- Upright outer wall of a driverless carrier's lift-off shell. It guards wheels and electrics and takes knocks, but no deck load.
- Datum: floor below the vehicle's middle; x rearward, y right, z up, in mm.
- Top: joins a deck rim, 800 × 560 with R40 corners, underside at z 339. Floor clearance at least 30.
- Drive wheels' outer faces: y ±272.
- Scanner's view: open from z 222 to 315 across the front and back to x −100. A separate band closes the front above it, ahead of x −122.
- Front: M40 buttons at y ±177, z 176; snap-in gauge, 79 × 38, at z 116.
- Rear: a battery 180 wide, top at z 225, slides out. Its cover's M5 screws: y ±108, z 150 and 225.
- Rear M22 fittings (y, z): (−160, 190), (−160, 255), (−160, 305), (160, 190), (160, 300), (215, 190). M4 fuse screws: y ±17 and ±87, z 278.
- 200 a year.

Two hundred shells a year don't pay for press tools, so the wall is one laser-cut blank of 2 mm S235, about 2.65 m long. Its four corners are rolled to the rim's R40, and its ends are butt welded. The seam lies at the middle of the rear, above the battery opening, so only 99 mm needs welding and grinding.

The wall starts 34 mm above the floor. Its inner face is at y 278, which leaves 6 mm beside the wheels.

The scanner's slot ends in R22 curves, which avoid sharp notches in the side walls. Ahead of x −122 the blank stops at the slot's lower edge and leaves the top to the separate band.

The battery opening is 192 mm wide and 206 mm high, open at the bottom, with 6 mm to spare on each side. All holes are cut flat, before rolling. Those for the cover's clinch nuts are drilled to size.

The model, in CadQuery:

```python
"""Skin."""

import cadquery as cq

LENGTH, WIDTH, HEIGHT = 800, 560, 345
SKIRT = 34
CORNER = 40
SHEET = 2
PLATE = 6
FRONT = -LENGTH / 2
REAR = LENGTH / 2
DECK_UNDER = HEIGHT - PLATE
SEAM = 0.2  # root gap of the skin's butt weld
SLOT_FLOOR, SLOT_CEILING, SLOT_END, SLOT_RADIUS = 222, 315, -100, 22
BROW_END = SLOT_END - SLOT_RADIUS
BUTTON_Y, BUTTON_Z = 177, 176
BUTTON_THREAD = 40
GAUGE_Z = 116
GAUGE_CUTOUT = (79, 38)
HATCH_OPENING = (192, 206)
HATCH_SCREWS = [(y, z) for y in (-108, 108) for z in (150, 225)]
PANEL_HOLE = 22.3
ISOLATOR_AT, CHARGE_AT, ANTENNA_AT = (-160, 255), (-160, 190), (-160, 305)
STOP_AT, RELEASE_AT, BUZZER_AT = (160, 300), (160, 190), (215, 190)
REAR_FITTINGS = [STOP_AT, RELEASE_AT, BUZZER_AT, CHARGE_AT, ANTENNA_AT]
FUSE_Y = 52
FUSE_Z = 278
FUSE_HOLES = 70
CLEAR = {3: 3.4, 4: 4.5, 5: 5.5, 6: 6.6, 8: 9, 10: 11}
CLINCH = {4: (5.4, 7.9), 5: (6.4, 8.7)}  # shank, body


def grid(pitch_x, pitch_y, x=0, y=0):
    """The corners of a rectangle about (x, y), or the ends of a line if one pitch is 0."""
    return [(x + dx, y + dy) for dx in sorted({-pitch_x / 2, pitch_x / 2}) for dy in sorted({-pitch_y / 2, pitch_y / 2})]


FUSES = grid(2 * FUSE_Y, 0, 0, FUSE_Z)
FUSE_SCREWS = [p for at in FUSES for p in grid(FUSE_HOLES, 0, *at)]

skin = (
    cq.Workplane("XY", origin=(0, 0, SKIRT))
    .rect(LENGTH, WIDTH)
    .extrude(DECK_UNDER - SKIRT)
    .edges("|Z")
    .fillet(CORNER)
    .faces("|Z")
    .shell(-SHEET)
)
seam = cq.Workplane("XY", origin=(REAR, 0, 0)).box(4 * SHEET, SEAM, 2 * HEIGHT)

slot = (
    cq.Workplane("XZ")
    .moveTo(SLOT_END - LENGTH, SLOT_FLOOR)
    .rect(LENGTH, SLOT_CEILING - SLOT_FLOOR, centered=False)
    .extrude(WIDTH, both=True)
    .edges("|Y")
    .fillet(SLOT_RADIUS)
)
brow = (
    cq.Workplane("XZ")
    .moveTo(BROW_END - LENGTH, SLOT_FLOOR)
    .rect(LENGTH, HEIGHT, centered=False)
    .extrude(WIDTH, both=True)
)

front_holes = (
    cq.Workplane("YZ", origin=(FRONT, 0, 0))
    .pushPoints(grid(2 * BUTTON_Y, 0, 0, BUTTON_Z))
    .circle(BUTTON_THREAD / 2 + 0.2)
    .moveTo(0, GAUGE_Z)
    .rect(*GAUGE_CUTOUT)
    .extrude(SHEET)
)

# hatch opening and rear fittings
hatch = (
    cq.Workplane("YZ", origin=(REAR, 0, 0))
    .moveTo(0, SKIRT)
    .rect(HATCH_OPENING[0], 2 * HATCH_OPENING[1])
    .extrude(-SHEET)
    .edges("|X")
    .fillet(6)
)
rear_holes = (
    cq.Workplane("YZ", origin=(REAR, 0, 0))
    .pushPoints(HATCH_SCREWS)
    .circle(CLINCH[5][0] / 2)
    .pushPoints([ISOLATOR_AT, *REAR_FITTINGS])
    .circle(PANEL_HOLE / 2)
    .pushPoints(FUSE_SCREWS)
    .circle(CLEAR[4] / 2)
    .extrude(-SHEET)
)

result = skin.cut(seam).cut(slot).cut(brow).cut(front_holes).cut(hatch).cut(rear_holes)
```
